- Gives two screws something to bite into under a 3 mm ABS housing.
- The screws hold the cover over a navigation sensor. It comes off whenever the sensor is serviced.
- Screws: tapping type, 2.9 x 13, 80 apart. Each passes 4 mm of cover and the housing's 3 mm before it reaches this part.
- The housing's underside is flat there.
- Nobody can reach below to hold a nut once the housing is on the robot.
- Rain gets at the screw heads. Loads are only the cover's weight and wind.
- 100 a year.

Three millimetres of skin is a poor anchor for a screw that is taken out again and again. A 5 mm pad glued underneath gives it 1.7 screw diameters of fresh material. The 13 mm screw has 5.9 left after cover, skin and glue, so its tip comes out below.

I make the pad of ABS, like the housing. The same adhesive bonds both faces, and they grow alike in the sun.

One strip serves both screws. It is 104 x 20, which leaves 12 beyond each hole's centre and 10 to each side. It also keeps the holes 80 apart, where two loose blocks could be glued out of place.

The outline is routed from sheet, with corners of 3 mm. It must not go on a laser, which melts the edge of ABS and drives hydrogen cyanide out of it. The two 2.3 holes are drilled, so that the screws cut their thread in clean plastic.

The part in build123d (millimetres):

```python
"""Cap pad."""

from build123d import *

CAP_SCREWS = [(40, 132), (-40, 132)]
CAP_PAD = 5
PITCH = {3: 0.5, 4: 0.7, 5: 0.8, 6: 1, 8: 1.25, 10: 1.5, 12: 1.75, 16: 2}


def hole(at, along, d, depth, thread=0, ream=False, sink=0, blind=False):
    """A drilled hole from a face. thread: how deep it is tapped (metric coarse), with the tap drill going on to depth."""
    return dict(at=tuple(at), along=tuple(along), d=d, depth=depth, thread=thread, ream=ream, sink=sink, blind=blind)


SUB = Mode.SUBTRACT


def outline(points, radius=0):
    """A face on a polygon with rounded corners: one radius, or one for each corner."""
    face = Face(Wire.make_polygon([Vector(*p) for p in points]))
    face = face if face.normal_at().Z > 0 else -face
    for point, r in zip(points, radius if isinstance(radius, (tuple, list)) else [radius] * len(points)):
        if r:
            face = face.fillet_2d(r, [face.vertices().sort_by_distance((*point, 0))[0]])
    return face


def rectangle(width, height, radius=0, x=0, y=0):
    return outline([(x + s * width / 2, y + t * height / 2) for s, t in ((1, -1), (1, 1), (-1, 1), (-1, -1))], radius)


def plate(face, thickness, *holes):
    """A flat piece on z = 0, less its drilled holes."""
    with BuildPart() as part:
        extrude(face, thickness, dir=(0, 0, 1))
        if holes:
            add(drilled(holes), mode=SUB)
    return part.part


def drilled(holes):
    """What drills and taps take away."""
    tools = []
    for h in holes:
        plane = Plane(h["at"], z_dir=h["along"]).offset(-1)
        tool = Solid.make_cylinder((h["d"] - PITCH[h["d"]] if h["thread"] else h["d"]) / 2, h["depth"] + 1, plane)
        if h["blind"]:
            tool = tool.fuse(Solid.make_cone(h["d"] / 2, 0, 0.3 * h["d"], plane.offset(h["depth"] + 1)))
        if h["sink"]:
            tool = tool.fuse(Solid.make_cone(h["sink"] / 2 + 1, 0, h["sink"] / 2 + 1, plane))
        tools.append(tool.fuse(Solid.make_cylinder(h["d"] / 2, h["thread"] + 1, plane)) if h["thread"] else tool)
    return tools


def cap_holes(d, top, frame=Pos()):
    return [hole((frame * Pos(x, y, top)).position, -Plane(frame).z_dir, d, CAP_PAD + 1) for x, y in CAP_SCREWS]


x, y = CAP_SCREWS[0]

result = plate(rectangle(2 * x + 24, 20, 3, 0, y), CAP_PAD, *cap_holes(2.3, CAP_PAD))
```
